- Red torso of a small robot figure; it goes on moist from above and dries in place.
- Datum: body centre line, z up; the figure faces −y, and its right is −x. Everything is oval, 1.1 times as deep as wide.
- Core inside: half width 14.1 mm at z 16.8, 13.75 at z 36.6, 12.4 at z 39.6.
- It rests on a hem of 17 mm half width at z 16.8, and carries a collar of 14.8 mm half width at z 41.2. The collar's plug, 12.3 mm in half width, goes down through the band to the core's top at z 39.6.
- A 2 mm shaft leaves on the right at y −2.7, z 20.2, and turns; clay must stay 1 mm clear.
- The knob's face is 26.6 mm out; leave 7 mm for fingers.
- On the front: a panel 15.2 × 11.8 mm at z 33.6 that reaches the core, and an oval badge 10.6 × 6.2 mm at z 24.2.
- At each side: a shoulder pad 11.8 × 12 mm at z 34.
- Light, as it sits high. 100,000 a year.

Light air-drying foam clay keeps the mass down and sticks to the core by itself. I press it in a mould, because panel, badge and pads all need seats in the right place.

The half width is 18.2 mm at z 22.5 and leans in by 5.5 degrees to 16.4 mm at the top. That leaves about 8 mm behind the knob and at least 2.9 mm of clay over the core at the sides. The top edge is rounded by 1.6 mm, just outside the collar.

The shaft gets a slot 4.2 mm wide, open at the bottom, so the band can come down over it. The panel's window goes right through. The badge has a seat 1.1 mm deep. Each pad has a flat with a small ledge under it, which carries the arm while the clay is soft.

The model, in build123d:

```python
"""Waist band."""

import math
from build123d import *

def step(start, length, way):
    """The point at that distance and bearing from start."""
    return start[0] + length * math.cos(math.radians(way)), start[1] + length * math.sin(math.radians(way))


def rise(length, angle):
    return length * math.tan(math.radians(angle))


MAIN = (-2.7, 20.2)
SKIN = 1
DRAFT = 0.7
SHUT_OFF = 3
CASE_TOP = 38.6
SHAFT_END = -33.6
CRANK_END = 9.7
OVAL = 1.1
CORE_R0, CORE_R1, CORE_TOP = 14.2, 13.7, CASE_TOP + SKIN
CORE_SHOULDER, NECK_R = 36.6, 12.4  # from there the core narrows to the size of the collar's plug
BASE_TOP = 11
DOUGH_GAP = 4.2
HEM_R, HEM_TOP = 17.3, 16.8
BAND_R, BAND_BELLY, BAND_TOP, BAND_LEAN = 18.2, 22.5, 41.2, 5.5
INLAY_DRAFT = 9
PANEL_WIDTH = 15.2
PANEL_HEIGHT = 11.8
PANEL_Z = 33.6
PANEL_R = 18
PANEL_PROUD = 1.6
PANEL_DEPTH = 7.6  # its window goes through the band, as foam moulds no thinner than 3
BADGE_WIDTH = 10.6
BADGE_HEIGHT = 6.2
BADGE_Z = 24.2
BADGE_RIM = 1.1
PAD_X, PAD_LENGTH, PAD_HEIGHT, PAD_Z = 20.4, 11.8, 12, 34
PAD_SEAT = 17  # a flat with a ledge in the band
UP = (Align.CENTER, Align.CENTER, Align.MIN)


def drafted(sketch, z0, z1, draft=DRAFT):
    """A sketch that lies at z0, extruded to z1 and narrowing on the way."""
    with BuildPart() as blank:
        extrude(sketch, abs(z1 - z0), dir=(0, 0, 1), taper=draft)
        if z1 < z0:
            mirror(about=Plane.XY, mode=Mode.REPLACE)
    return Pos(0, 0, z0) * blank.part


def turned(outline, oval=1):
    """A solid of revolution from corners (r, z, fillet), stretched along y."""
    with BuildPart() as body:
        with BuildSketch(Plane.XZ) as section:
            with BuildLine():
                Polyline([corner[:2] for corner in outline], close=True)
            make_face()
            for r, z, radius in outline:
                if radius:
                    fillet(section.vertices().sort_by_distance((r, z, 0))[0], radius)
        revolve()
        if oval != 1:
            scale(by=(1, oval, 1), about=(0, 0, 0))
    return body.part


def core_r(z):
    return CORE_R0 + (CORE_R1 - CORE_R0) * (z - BASE_TOP) / (CORE_TOP - BASE_TOP)


def core_wall(inset=0):
    """The corners of the core's wall from its rim up, so far inside its outer face."""
    return [(CORE_R0 - inset, BASE_TOP, 0), (core_r(CORE_SHOULDER) - inset, CORE_SHOULDER - inset / 4, 0), (NECK_R - 0.65 * inset, CORE_TOP - inset, 0)]


def shaft_way(width, bottom):
    """A slot in the right side from bottom up round the winding shaft."""
    y, z = MAIN
    with BuildPart() as slot:
        with BuildSketch(Plane.YZ.offset(-CRANK_END)):
            with BuildLine():
                left, right = step(MAIN, width / 2, 180 - SHUT_OFF), step(MAIN, width / 2, SHUT_OFF)
                foot_half = width / 2 + rise(z - bottom, SHUT_OFF)
                ThreePointArc(left, (y, z + width / 2), right)
                Polyline(right, (y + foot_half, bottom), (y - foot_half, bottom), left)
            make_face()
        extrude(amount=SHAFT_END)
    return slot.part


def band_r(z):
    return BAND_R - rise(z - BAND_BELLY, BAND_LEAN)


def facing(y, z, lean):
    """A place on the front that leans back, with its z pointing out."""
    return Pos(0, y, z) * Rot(90 - lean, 0, 0)


PANEL = facing(-OVAL * band_r(PANEL_Z), PANEL_Z, OVAL * BAND_LEAN) * Pos(0, 0, PANEL_PROUD)
BADGE = facing(-OVAL * band_r(BADGE_Z), BADGE_Z, OVAL * BAND_LEAN)
PADS = [Rot(0, 0, turn) for turn in (0, 180)]
PAD_FLAT = Plane((PAD_SEAT, 0, PAD_Z), z_dir=(1, 0, rise(1, DRAFT)))


def band_body():
    knee = HEM_TOP + 2.6
    return turned([(core_r(HEM_TOP), HEM_TOP, 0), (HEM_R - 0.3, HEM_TOP, 0), (band_r(knee), knee, 5), (band_r(BAND_TOP), BAND_TOP, 1.6),
                   (NECK_R - 0.1, BAND_TOP, 0), *core_wall()[:0:-1]], OVAL)


def badge_seat():
    r = BADGE_WIDTH / 2
    return turned([(0, -BADGE_RIM, 0), (r - 0.3, -BADGE_RIM, 0), (r, 0, 0), (r + 0.3, BADGE_RIM, 0), (0, BADGE_RIM, 0)], BADGE_HEIGHT / BADGE_WIDTH)


def panel_blank():
    """Bevelled behind its upper edge, which leaves the band thick above it."""
    with BuildSketch() as plan:
        RectangleRounded(PANEL_WIDTH, PANEL_HEIGHT, 1.6)
    with BuildPart() as blank:
        add(drafted(plan.sketch, 0.1, -PANEL_DEPTH, INLAY_DRAFT))
        with Locations((0, PANEL_HEIGHT / 2, -PANEL_R)):
            Cone(PANEL_R - PANEL_PROUD, 0, PANEL_R - PANEL_PROUD, rotation=(90, 0, 0), align=UP, mode=Mode.SUBTRACT)
    return blank.part


def pad_blank():
    with BuildPart() as block:
        with BuildSketch(Plane.YZ.offset(CORE_R0)):
            with Locations((0, PAD_Z)):
                RectangleRounded(PAD_LENGTH, PAD_HEIGHT, 1.6)
        extrude(amount=PAD_X - CORE_R0, taper=3)
        fillet(block.edges().group_by(Axis.X)[-1], 1)
    return block.part


with BuildPart() as band:
    add(band_body())
    add(shaft_way(DOUGH_GAP, HEM_TOP - 1), mode=Mode.SUBTRACT)
    add(PANEL * panel_blank(), mode=Mode.SUBTRACT)
    add(BADGE * badge_seat(), mode=Mode.SUBTRACT)
    with BuildPart(mode=Mode.PRIVATE) as seat:
        add(pad_blank())
        split(bisect_by=PAD_FLAT)
    for place in PADS:
        add(place * seat.part, mode=Mode.SUBTRACT)

result = band.part
```
